- Carries liquid between a 25 µL syringe and a heated chromatograph inlet, through a rubber septum.
- Datum: its rear end, which stands at the barrel's zero mark. The barrel's nose is 7 mm ahead; the point must reach 45 to 55 mm past the nose.
- The rear 7 mm sit in a 0.95 mm glass seat, held by a soft bush and cement.
- The plunger's soft cap, 0.8 mm across, lands on the rear end with up to 20 N.
- The inlet takes 0.47 to 0.72 mm outside; thinner spares the septum.
- At most 2 µL may stay inside. 25 µL of water must pass in 1 s at under 1 bar.
- Piercing: 5 N, with fingers steadying it halfway. Pull: 30 N.
- Water, ethanol, acetone, hexane. 20,000 a year.

Two limits squeeze the bore. At 0.2 mm and 57 mm long it holds 1.8 µL, and 25 µL of water in a second costs 0.36 bar. A 0.26 mm bore would keep back 3 µL; a 0.1 mm one would need sixteen times the pressure.

Outside I take 0.5 mm, near the thin end, for the septum's sake. Steadied halfway, each 25 mm span buckles at about 9 N, so 5 N should pass, subject to a test. Left unsteadied it would not. The 30 N pull puts 182 MPa on 0.165 mm² of steel, which hard-drawn 304 carries easily.

It is plain drawn tube, cut to length, with 50 mm exposed. The rear is ground square, because the plunger's cap stops there and a burr would cut it. The front gets a single 14° bevel, about 2 mm long, that cuts its way into the rubber.

The part in build123d (millimetres):

```python
"""Needle."""

from math import radians, tan
from build123d import *

NOSE_TO_ZERO = 7
NEEDLE_D, NEEDLE_FREE, BEVEL = 0.5, 50, 14
NEEDLE_BORE = 0.2
NEEDLE_L = NOSE_TO_ZERO + NEEDLE_FREE

with BuildPart() as needle:
    with BuildSketch():
        Circle(NEEDLE_D / 2)
        Circle(NEEDLE_BORE / 2, mode=Mode.SUBTRACT)
    extrude(amount=NEEDLE_L)
    bevel = Plane((0, -NEEDLE_D / 2, NEEDLE_L), z_dir=(0, 1, tan(radians(BEVEL))))
    split(bisect_by=bevel, keep=Keep.BOTTOM)

result = needle.part
```
